Design the moving plate of a dry magnetic clutch. The coil pulls it up against a rotor with about 650 N; three springs, 9 N in all, draw it back onto a drive disc. Depths are down from the rotor's friction face.
- Rotor: slotted from 38 to 42 mm and from 55.2 to 59.2 mm diameter. Flux should cross the faces four times, over lands of like area.
- Drive disc: its upper face is 3.05 mm down, and its 23 mm hub stands up inside the plate. The open gap must be 0.25 mm, within 0.05.
- Drive: three sleeves, 4.5 mm across and 5 mm long, stand under the plate on a 39.4 mm circle and slide in the disc. Each is held by an M3 x 8 screw from below with a 0.5 mm washer.

The clutch slips at 5.7 N m at most. We need 5,000 a year.

The stack sets the thickness: 3.05 mm less the 0.25 mm gap leaves 2.8 mm. The plate must carry flux and be flat, so it is stamped from DC01 and ground on both sides.

A ring of three slots, 45.8 to 52 mm in diameter, falls between the rotor's two rings. With a 33 mm bore and a 62 mm outside, this leaves four lands of about 261 to 274 mm². The bore also clears the hub by 5 mm all round. On the screw circle, (2π × 19.7 − 9) × 2.8 = 321 mm² of steel remains, more than any land, so the plate doesn't choke the flux.

The webs between the slots are at least 4.4 mm wide, well over the sheet's thickness, so they can be pierced. The three M3 holes lie midway across the inner ring, with at least 1.7 mm of steel round them. The screws reach 8 − 5.5 = 2.5 mm into the plate and stay below the friction face. Each sleeve carries 5.7/(3 × 0.0197) = 96 N.

The part in CadQuery (millimetres):

```python
"""Clutch plate. z = 0 on its lower face, which rests on the drive disc 3.05 mm below the rotor's friction face; z points up to the rotor."""

from math import cos, radians, sin
import cadquery as cq

PLATE_SLOTS = [(22.9, 26, 109)]
PLATE_T = 2.8
PLATE_R = 31
PLATE_BORE = 33
SLEEVE_R, SLEEVE_ANGLES = 19.7, (0, 120, 240)


def polar(radius, angle):
    return radius * cos(radians(angle)), radius * sin(radians(angle))


def sector(inner, outer, arc):
    """A part of a ring, with its middle on +x."""
    return (
        cq.Workplane("XY")
        .moveTo(*polar(inner, -arc / 2))
        .lineTo(*polar(outer, -arc / 2))
        .threePointArc((outer, 0), polar(outer, arc / 2))
        .lineTo(*polar(inner, arc / 2))
        .threePointArc((inner, 0), polar(inner, -arc / 2))
        .close()
        .extrude(PLATE_T)
    )


plate = (
    cq.Workplane("XY")
    .circle(PLATE_R)
    .circle(PLATE_BORE / 2)
    .pushPoints([polar(SLEEVE_R, a) for a in SLEEVE_ANGLES])
    .circle(1.5)
    .extrude(PLATE_T)
)

# Three slots in each ring, with thin webs between them.
for ring in PLATE_SLOTS:
    slot = sector(*ring).edges("|Z").fillet(0.8)
    for angle in (60, 180, 300):
        plate = plate.cut(slot.rotate((0, 0, 0), (0, 0, 1), angle))

result = plate
```
